This part carries the output bearing of a robot's large joint and fixes the joint in its cast shell. Zero is its front face.

The crossed roller bearing, 55 mm outside, sits from 3 to 13 mm; a lip seal, 48 mm by 2.5 mm, lies before it. From behind comes the gear housing, with a 55.00 mm spigot that presses on the bearing at 13 mm and a shoulder at 14.5 mm. Twelve M3x30 screws on a 62 mm circle, the first at 15°, must reach 35 mm. Three 3 mm spring pins on that circle, at 90°, 210° and 330°, start at 9 mm and run rearward; they are driven from the front.

The shell's bore is 70 mm and its end face lies at 2.1 mm. Six M3 screws come radially through the shell at 7.5 mm, from 0°, and end at 29 mm radius. A keyway at 30° takes a 2.5 mm pin at 3.7 mm. A seal ring of 72.6 mm bore must be centred in front of the shell.

Peak torque is 107 N m. Yearly need: 2,400.

Torque enters by the spring pins and leaves by the radial screws, through a thin ring that also has to hold a bearing true. I turn it from 7075-T6, then drill it.

The body is 69.96 mm, to slide into the shell. A 72.4 mm rim stops on the shell's end and centres the seal ring. The bearing seat is 55.01 mm to JS6. The body ends at 14.35 mm, 0.15 mm short of the gear housing's shoulder, so the screws clamp the bearing and not the two housings.

Counterbores 5 mm deep bring the screw tips to 35 mm. They are 6 mm wide, which leaves 0.5 mm to the bearing seat, so they can't grow.

At peak each spring pin pushes with 107 / (3 × 0.031) = 1,150 N. Over 5.35 mm of hole that is 72 MPa. The radial screws get about 6 mm of thread. The clocking pin's hole is 4.8 mm deep.

The part in FreeCAD (millimetres):

```python
"""Large bearing housing. Here z = 0 is the joint's output face and z runs rearward: the housing's front face, the brief's zero, lies at z = 9.5."""

import math
import FreeCAD as App
import Part
from FreeCAD import Vector

SLIP = 0.04
PRESS = 0.02
LEAD_IN = 0.4
PILOT_FIT, SPIGOT = 0.01, 1.5  # play and length of the pilots that centre a reducer: four of them keep its mesh within 0.02
GASKET_T = 0.7
SLIDE_T = 0.5
SEAM_GAP = GASKET_T + SLIDE_T
CLEAR = {2: 2.4, 2.5: 2.8, 3: 3.4, 4: 4.5, 6: 6.6}
CAP_HEAD = {2: 3.8, 2.5: 4.5, 3: 5.5, 4: 7, 6: 10}  # ISO 4762
HEAD_ROOM = 0.5
CLAMP_GAP = 0.15  # stays open between bearing housing and gear housing, so that their screws clamp the outer ring
SCREWS = 6
CLOCK_PIN = 2.5
CLOCK_PIN_IN = 4.8
GAP = 0.5
RIM = 1.2

d, rows, radial, clock = 70, (5, 17), (3, 10), 30
flange, lip, roller, seal, sink = 9, 3, (30, 55, 10, 8.36), (38, 48), 5
ring_bolts = (12, 3, 30, 62)
ring_pins = (3, 3, 20, 90)

z_nose = flange + GAP
z_bearing = z_nose + lip
z_boss = z_bearing + roller[2]
z_split = z_boss + SPIGOT - CLAMP_GAP
z_seam = (rows[0] + rows[1]) / 2
z_rim = z_seam + SEAM_GAP / 2
z_clock = z_rim + 1.6


def broken(points):
    """An outline of (radius, z) corners; a third number is the chamfer of that corner."""
    out = []
    for before, corner, after in zip(points[-1:] + points[:-1], points, points[1:] + points[:1]):
        if len(corner) == 2:
            out.append(corner)
            continue
        for other in (before, after):
            f = corner[2] / math.dist(corner[:2], other[:2])
            out.append((corner[0] + f * (other[0] - corner[0]), corner[1] + f * (other[1] - corner[1])))
    return out


def half_section(points):
    corners = [Vector(r, 0, z) for r, z in broken(points)]
    return Part.Face(Part.makePolygon(corners + corners[:1]))


def polar(radius, angle):
    return radius * math.cos(math.radians(angle)), radius * math.sin(math.radians(angle))


def circle_of(count, pcd, start=0):
    return [polar(pcd / 2, start + 360 * k / count) for k in range(count)]


def rim_hole(radius, depth, z, angle):
    """A hole drilled inward from the rim, square to Z."""
    return Part.makeCylinder(radius, depth, Vector(*polar(d / 2, angle), z), Vector(*polar(-1, angle), 0))


seat, fit, rim = (roller[1] + PILOT_FIT) / 2, (d - SLIP) / 2, d / 2 + RIM
bearing_housing_outline = [
    (seal[1] / 2, z_nose, 0.3), (rim, z_nose, 0.3), (rim, z_rim), (fit, z_rim),
    (fit, z_split, LEAD_IN), (seat, z_split, 0.15), (seat, z_bearing), (seal[1] / 2, z_bearing),
]

housing = half_section(bearing_housing_outline).revolve(Vector(0, 0, 0), Vector(0, 0, 1), 360)

length = z_split - z_nose
holes = []
for x, y in circle_of(ring_bolts[0], ring_bolts[3], 180 / ring_bolts[0]):
    holes.append(Part.makeCylinder(CLEAR[ring_bolts[1]] / 2, length, Vector(x, y, z_nose)))
    holes.append(Part.makeCylinder((CAP_HEAD[ring_bolts[1]] + HEAD_ROOM) / 2, sink, Vector(x, y, z_nose)))
for x, y in circle_of(ring_pins[0], ring_bolts[3], ring_pins[3]):
    holes.append(Part.makeCylinder(ring_pins[1] / 2, length, Vector(x, y, z_nose)))
for angle in range(0, 360, 360 // SCREWS):
    holes.append(rim_hole(radial[0] / 2, d / 4, rows[1], angle))
# The pin that clocks the housing in a shell
holes.append(rim_hole((CLOCK_PIN - PRESS) / 2, CLOCK_PIN_IN, z_clock, clock))

result = housing.cut(holes)
Part.show(result)
```
